- Covers the bolted hub of a robot's upper arm, and holds a sealing plug in its centre.
- Datum: the hub's axis on its flat outer face, which is 126 mm across.
- Eight bolt recesses in the face reach out to a radius of 34.5 mm.
- Two M3 threads in the face, 88 mm apart across the centre.
- The plug is 20 mm across and flush with the face. It has two M3 threads, 9 mm apart, on the same line.
- Taking the cap off must draw the plug out with it.
- No load but knocks. Dry rooms.
- 300 a year.

A flat face needs only a flat disc. I cut it by laser from 2 mm 5052 sheet and paint it, which needs no tooling.

The disc is 123 mm across. It stays 1.5 mm inside the hub's edge all round, so a small error of place doesn't show as an overhang, and it covers the bolt recesses with plenty to spare.

Four holes of 3.4 mm lie on one line. The outer pair fixes the disc to the hub. The inner pair screws the plug to the disc, so both go in and come out as one unit. The disc is a poor handle, since it lies flat on the face and offers fingers only its 2 mm edge. To pull the plug from its seal, take out the outer pair, then swap one inner screw for an M3 x 30 and pull on that: about 20 mm of it stands out, and the other inner screw keeps disc and plug together.

CAD program (FreeCAD, mm):

```python
"""Hub cap."""

import math
import FreeCAD as App
import Part
from FreeCAD import Vector

POSE = (-21, 30, 136, 0, 3, 0)  # from the upright, stretched arm
SHEET = 2
CLEAR = {3: 3.4, 4: 4.5, 5: 5.5, 6: 6.6, 8: 9, 10: 11}
LOWER_CONE = (192, 126)
PAIR_PITCH, CAP_SCREW_R = 9, 44


def polar(radius, degrees):
    return Vector(radius * math.cos(math.radians(degrees)), radius * math.sin(math.radians(degrees)), 0)


def ring(diameter, count, start):
    return [polar(diameter / 2, start + k * 360 / count) for k in range(count)]


CAP_SCREWS = [*ring(2 * CAP_SCREW_R, 2, 90 - POSE[1]), *ring(PAIR_PITCH, 2, 90 - POSE[1])]
thickness = SHEET

part = Part.makeCylinder((LOWER_CONE[1] - 3) / 2, thickness)
part = part.cut([Part.makeCylinder(CLEAR[3] / 2, thickness, centre) for centre in CAP_SCREWS])

result = part
Part.show(result)
```
